Three level outriggers of a small helicopter meet its upright mast in this part; 40 are needed a year. Measured from the mast's axis and the plane of the outriggers, the mast's seat is 12.96 mm in diameter and stands on a 14 mm shoulder 8 mm below the plane, with a 2.6 mm hole in the plane at 60 degrees. At 0, 120 and 240 degrees comes a socket with a 10.46 mm spigot, 17 mm long, whose 15 mm shoulder stops at radius 40; the spigot has a 7.2 mm bore and a 2.1 mm hole in its top at radius 32. Leads with 6 x 3.4 mm plugs rise from below into each spigot. A motor bell 27.8 mm across turns alongside, its axis 24.5 mm from the mast's at 180 degrees. In a hard landing each foot pushes up with 110 N at radius 341.

The bell leaves 7.3 mm beside the centreline of the two nearest arms, so the arms are 13 mm wide and clear it by 0.8 mm. The 15 mm corner radii follow the bell at the same distance.

Strength has to come from height. The weakest place is the lead slot, 7.5 mm wide, which leaves 5.5 mm of metal. There 110 N at 326 mm gives 36 N m on 5.5 x 16² / 6 = 235 mm³, or 153 MPa. 6061-T6 yields at about 240 MPa. A 12 mm hub would see about 270 MPa and yield, so it is 16 mm thick.

It is milled from above in one set-up and faced on the back. The three 10.5 mm spigot seats are reamed in a 120 degree jig and end in the slots, so plugs pass straight in. Cross holes take an M2 screw for each spigot and an M2.5 screw for the mast, whose head sits on a flat.

The part in OpenSCAD (millimetres):

```openscad
// Outrigger hub.

$fn = 96;
eps = 0.01;

ARMS = [0, 120, 240];  // bearings of the outriggers
BAYS = [60, 180, 300];  // bearings of the spaces between them
LEAD_IN = 0.3;
PIN_D = 2.5;
PIN_TIP_R = 5.2;
HUB_SEAT_D = 13;
HUB_T = 16;
HUB_R = 40;
HUB_ARM_W = 13;
HUB_FILLET = 15;
HUB_SLOT_R = 17.5;  // the outriggers' plugs pass here
HUB_SLOT_L = 13;
HUB_SLOT_W = 7.5;
HUB_PIN_BEARING = BAYS[0];
HUB_PIN_L = 5;
SPIGOT_D = 10.5;
SPIGOT_L = 17;
SPIGOT_PIN = 8;
SPIGOT_PIN_D = 2;

HUB_PIN_R = PIN_TIP_R + HUB_PIN_L;

// A blind hole up from z = 0, with a lead-in chamfer and the point of a 118 degree drill.
module drilled(d, depth, size = LEAD_IN) {
    rotate_extrude()
        polygon([
            [0, -eps],
            [d / 2 + size + eps, -eps],
            [d / 2, size],
            [d / 2, depth],
            [0, depth + d / 2 / tan(59)]
        ]);
}

// A through hole, centred on z = 0, with a lead-in chamfer at both ends.
module seat(d, length, size = LEAD_IN) {
    r = d / 2;
    h = length / 2;
    rotate_extrude()
        polygon([
            [0, -h - eps],
            [r + size + eps, -h - eps],
            [r, -h + size],
            [r, h - size],
            [r + size + eps, h + eps],
            [0, h + eps]
        ]);
}

module slot(length, width) {
    hull()
        for (side = [-1, 1])
            translate([side * (length - width) / 2, 0])
                circle(d = width);
}

module hub_outline() {
    offset(r = -HUB_FILLET)
        offset(delta = HUB_FILLET)
            for (arm = ARMS)
                rotate(arm)
                    translate([0, -HUB_ARM_W / 2])
                        square([HUB_R, HUB_ARM_W]);
    rotate(HUB_PIN_BEARING)
        translate([0, -HUB_PIN_R / 2])
            square(HUB_PIN_R);  // seat of the pin screw
}

difference() {
    linear_extrude(HUB_T, center = true)
        hub_outline();

    seat(HUB_SEAT_D, HUB_T);

    for (arm = ARMS)
        rotate(arm) {
            // the outriggers' leads come up here
            translate([HUB_SLOT_R, 0, 0])
                linear_extrude(2 * HUB_T, center = true)
                    slot(HUB_SLOT_L, HUB_SLOT_W);
            translate([HUB_R, 0, 0])
                rotate([0, -90, 0])
                    drilled(SPIGOT_D, SPIGOT_L + 1);
            translate([HUB_R - SPIGOT_PIN, 0, 0])
                cylinder(d = SPIGOT_PIN_D, h = HUB_T);
        }

    rotate(HUB_PIN_BEARING)
        rotate([0, 90, 0])
            cylinder(d = PIN_D, h = HUB_R);
}
```
